A levelling link on a robot arm swings on this pin, which is held at one end only. All depths run from the outer face of the boss that holds it.

- Boss: 45 mm bore, 61 mm long, with eight M6 on an 80 mm circle in its outer face.
- Link eye: from 63 to 143 mm deep. A lip seal for a 45 mm shaft sits at 64 to 72.
- Two tapered roller bearings, 35 mm bore, have their inner rings at 76 to 94 and 112 to 130. A self-locking M35 x 1.5 locknut, 8 mm wide, sets their preload. A cover's spigot ends at 140.
- Load: 12 kN across the pin at the middle of the eye, in both directions.
- The pin goes in last, through boss and bearings, where no press can reach. It must come out again after years in a dusty hall.
- Yearly need: 900.

An overhung pin is governed by bending. At the boss's mouth the load has a 42 mm lever: 12,000 x 42 over the section modulus of a 45 mm pin gives 56 MPa. The weakest place is the step to 35 mm, where 12,000 x 27 gives 77 MPa. The load reverses and the step is a notch, so I use 42CrMo4, turned from bar and ground on its seats. In a sharp inner corner a crack would start, so the step has a 0.8 mm radius, which clears the inner ring's 1 mm chamfer. The peak is then about 2.4 x 77 = 185 MPa, against some 350 MPa that this steel, quenched and tempered, bears in reversed bending.

The 35 mm seat is 0.01 mm under size, so the inner rings slide on and the locknut clamps them against the step at 76 mm. The 45 mm part has 0.04 mm of play in its boss and a long lead-in that spares the seal's lip. The thread ends at 139 mm, 1 mm short of the cover. If it started at 130 mm, level with the inner ring's face, its run-out would stop the nut before it clamps. So full thread reaches in to 128 mm, under the ring.

A flange 96 mm across and 8 mm thick takes the eight screws. An M10 thread in its middle takes a puller. The pin is blackened.

CAD program (FreeCAD, mm):

```python
"""Link pin."""

import math

import FreeCAD as App
import Part
from FreeCAD import Vector

PITCH = {3: 0.5, 4: 0.7, 5: 0.8, 6: 1, 8: 1.25, 10: 1.5, 12: 1.75, 16: 2, 20: 2.5}  # ISO 261
DRILL_POINT = 118

LINK_BEARING, LINK_SEAL, LINK_NUT = (35, 62, 18, 16), (45, 62, 8), (35, 52, 8, 1.5)  # 32007 X, DIN 3760, KM7
SLIP = 0.04
CONE_FIT = -0.01  # h6: no press can back this pin, so the bearings' cones slide on, and the locknut clamps them
EYE_W = 80
EYE_SEAT = 31
BOSS_L = 61
SIDE_GAP = 2
PIN_FACE = BOSS_L + SIDE_GAP + EYE_W / 2  # from a link's middle to the face that carries its pin
PIN_SHOULDER = BOSS_L + SIDE_GAP + EYE_SEAT - LINK_BEARING[2]
PIN_NUT = 2 * PIN_FACE - PIN_SHOULDER
CAP_D = 96
CAP_CIRCLE = 80
CAP_T = 8
CAP_SCREWS = 8
PIN_D = LINK_SEAL[0]
WIDE_HOLE = 7
STEP_R = 0.8  # in the most stressed corner; clears the inner ring's 1 mm chamfer
THREAD_IN = 2  # full thread reaches this far under the inner ring, so that the nut clamps before the run-out


def line(points):
    """Edges through points (radius, z)."""
    return Part.makePolygon([Vector(r, 0, z) for r, z in points]).Edges


def spin(edges):
    """Revolves a closed half section about z."""
    return Part.Face(Part.Wire(edges)).revolve(Vector(0, 0, 0), Vector(0, 0, 1), 360)


lead = 0.5
cap_r = CAP_D / 2
seal_r = (PIN_D - SLIP) / 2
seal_lead = round(1 + 2 * seal_r / 64, 1)  # the long lead of DIN 3760
seat_r = (LINK_BEARING[0] + CONE_FIT) / 2
thread_r = LINK_NUT[0] / 2
thread_start = PIN_NUT - THREAD_IN
end = PIN_NUT + LINK_NUT[2] + 1

below = line([
    (0, -CAP_T),
    (cap_r - lead, -CAP_T),
    (cap_r, -CAP_T + lead),
    (cap_r, -lead),
    (cap_r - lead, 0),
    (seal_r, 0),
    (seal_r, PIN_SHOULDER - round(2.4 * seal_lead)),
    (seal_r - seal_lead, PIN_SHOULDER),
    (seat_r + STEP_R, PIN_SHOULDER),
])
mid = STEP_R * (1 - math.sqrt(0.5))
corner = Part.Arc(
    Vector(seat_r + STEP_R, 0, PIN_SHOULDER),
    Vector(seat_r + mid, 0, PIN_SHOULDER + mid),
    Vector(seat_r, 0, PIN_SHOULDER + STEP_R),
).toShape()
above = line([
    (seat_r, PIN_SHOULDER + STEP_R),
    (seat_r, thread_start),
    (thread_r, thread_start + lead),
    (thread_r, end - lead),
    (thread_r - lead, end),
    (0, end),
    (0, -CAP_T),
])
pin = spin(below + [corner] + above)

# Cap holes
for k in range(CAP_SCREWS):
    angle = math.radians(k * 360 / CAP_SCREWS)
    at = Vector(CAP_CIRCLE / 2 * math.cos(angle), CAP_CIRCLE / 2 * math.sin(angle), -CAP_T - 1)
    pin = pin.cut(Part.makeCylinder(WIDE_HOLE / 2, CAP_T + 2, at))

# Puller hole
d, full = 10, 16
depth = full + 3 * PITCH[d]
core = (d - PITCH[d]) / 2
puller_hole = spin(line([
    (0, -CAP_T),
    (d / 2, -CAP_T),
    (d / 2, -CAP_T + full),
    (core, -CAP_T + full),
    (core, -CAP_T + depth),
    (0, -CAP_T + depth + core / math.tan(math.radians(DRILL_POINT / 2))),
    (0, -CAP_T),
]))
pin = pin.cut(puller_hole)

result = pin
Part.show(result)
```
